Design the rear side cover of a rail shuttle, 200 a year. Seen from outside, x is from the middle and z from the rail.

Two wheels, 140 in diameter, turn at x = ±371.5, z = 70, with their faces level with the cover's. Outboard of them, scrapers and corner blocks fill the space up to z = 87. A trim band begins at z = 148.

Posts behind the cover, at x = ±250, have M6 threads at z = 70, 90 and 110. The outer two hold a rubber buffer on the cover's face, 34 x 76, which takes bumps. Under each post a guide roller reaches out past the cover's face, up to z = 18. Two sensors, 43 x 19, look out at (157, 107) and (-197, 108); a socket of the same size stands upright at (212, 98). Their ears have M3 holes 58 apart. A 22 mm stop button goes at (80, 83). A hand key, an 8 mm hexagon, must reach a shaft at (326.2, 139) through a closable hole.

This cover has to hold threads and pass buffer blows to the posts, which thin sheet can't do. I use 7.94 mm aluminium 6061, laser cut, countersunk and tapped. It is flat, so it needs no bending. The program draws its edges sharp: those that a hand meets must be broken by 0.3 mm, and the order has to say so.

The M3 threads for sensors and socket are tapped from behind, 5.3 deep in a 6.3 hole, so the outer face stays closed. An M12 x 1.5 thread at (326.2, 139) takes a flush plug; with it out, the hand key passes.

The wheel arches have a radius of 72, 2 mm round the tyres. Outboard of each wheel the panel continues only above z = 100, clear of the corner blocks and scrapers. It is 904 wide and reaches from z = 25 to 148.

At each post a countersunk M6 in the middle holds the panel by itself. The buffer covers that screw, and its own two screws pass through 6.6 mm holes into the post.

CAD program (build123d, mm):

```python
"""Rear panel."""

from functools import cache
from build123d import *

X = Vector(1, 0, 0)
Y = Vector(0, 1, 0)
SIDES = (1, -1)
PITCH = {3: 0.5, 4: 0.7, 5: 0.8, 6: 1, 8: 1.25, 10: 1.5, 12: 1.75}
TAP_DRILL = {3: 2.5, 4: 3.3, 5: 4.2, 6: 5, 8: 6.8, 10: 8.5, 12: 10.2}
CLEARANCE = {3: 3.4, 4: 4.5, 5: 5.5, 6: 6.6, 8: 9, 10: 11, 12: 13.5}
SINK = 2.24  # ISO 10642 head, in thread diameters
PANEL_X, PANEL_Z, PANEL_T, PANEL_TIP_Z, ARCH_GAP = 452, (25, 148), 7.94, 100, 2
SENSOR = (43, 19)
SENSOR_EARS = 58
SENSORS = ((157, 107, 0), (-197, 108, 0), (212, 98, 90))  # x, z, turn: two sensors, and the upright rescue socket
BUTTON_HOLE = 22.3
ANTENNA_AT = (80, 83)  # on this panel, the stop button's place
BUFFER_PITCH = 40
PANEL_BUFFER_Z = 90
CRANK_PLUG = (12, 10, 1.5)  # DIN 906, flush in the panel: thread, length, pitch
CHAIN_PITCH = 9.525
AXLE_Z = 70
AISLE_D = 140
AISLE_X = 39 * CHAIN_PITCH
POST_X = 250
SCREW_X = 34.25 * CHAIN_PITCH
SCREW_Z = 139


def facing(at, way, across=None):
    """A place whose z points that way."""
    return Plane(origin=at, z_dir=way, x_dir=across or (Y if abs(way.X) > 0.5 else X)).location


UP = (Align.CENTER, Align.CENTER, Align.MIN)


def drill(spots, way, d, depth):
    with Locations(*[facing(at, way) for at in spots]):
        Cylinder(d / 2, depth, align=UP, mode=Mode.SUBTRACT)


def tap(spots, way, m, depth):
    """Blind threads, drilled two pitches deeper."""
    drill(spots, way, TAP_DRILL[m], depth + 2 * PITCH[m])
    drill(spots, way, m, depth)


def countersink(spots, way, m):
    with Locations(*[facing(at, way) for at in spots]):
        Cone(SINK * m / 2, m / 2, (SINK - 1) * m / 2, align=UP, mode=Mode.SUBTRACT)


def outline(points):
    """A sketch through corners (x, y) or (x, y, radius)."""
    with BuildSketch() as sketch:
        corners = [p[:2] for p in points]
        area = sum(a[0] * b[1] - a[1] * b[0] for a, b in zip(corners, corners[1:] + corners[:1]))
        Polygon(*(corners if area > 0 else corners[::-1]), align=None)
        for x, y, r in (p for p in points if len(p) == 3):
            fillet(sketch.vertices().sort_by_distance((x, y, 0))[0], r)
    return sketch.sketch


def both_ways(half):
    """Corners on the right, followed by their mirror images."""
    return [*half, *[(-p[0], *p[1:]) for p in reversed(half)]]


SENSOR_PLACES = [Pos(x, 0, z) * Rot(90, 0, 0) * Rot(0, 0, turn) for x, z, turn in SENSORS]


def side_panel(crank):
    """The outer face is y = 0. crank: the side of the hand key's hole, 1 for +x and -1 for -x."""
    low, high, arch = *PANEL_Z, AISLE_D / 2 + ARCH_GAP
    with BuildPart() as panel:
        with BuildSketch(Plane.XZ):
            add(outline(both_ways([(AISLE_X - arch, low, 2), (AISLE_X - arch, AXLE_Z), (AISLE_X, AXLE_Z), (AISLE_X, PANEL_TIP_Z), (PANEL_X, PANEL_TIP_Z, 2), (PANEL_X, high, 2)])))
            with Locations(*[(sx * AISLE_X, AXLE_Z) for sx in SIDES]):
                Circle(arch, mode=Mode.SUBTRACT)
            with Locations(*[Pos(x, z) * Rot(0, 0, turn) for x, z, turn in SENSORS]):
                RectangleRounded(SENSOR[0] + 0.6, SENSOR[1] + 0.6, 2, mode=Mode.SUBTRACT)
            with Locations(ANTENNA_AT):
                Circle(BUTTON_HOLE / 2, mode=Mode.SUBTRACT)
        extrude(amount=-PANEL_T)
        drill([(sx * POST_X, 0, PANEL_BUFFER_Z + k * BUFFER_PITCH / 2) for sx in SIDES for k in (-1, 0, 1)], Y, CLEARANCE[6], PANEL_T)
        countersink([(sx * POST_X, 0, PANEL_BUFFER_Z) for sx in SIDES], Y, 6)
        tap([(at * Pos(s * SENSOR_EARS / 2, 0, -PANEL_T)).position for at in SENSOR_PLACES for s in SIDES], -Y, 3, 5.3)
        drill([(crank * SCREW_X, 0, SCREW_Z)], Y, CRANK_PLUG[0], PANEL_T)  # M12 x 1.5, for the hand key
    return panel.part


@cache
def make_rear_panel():
    return side_panel(1)


result = make_rear_panel()
```
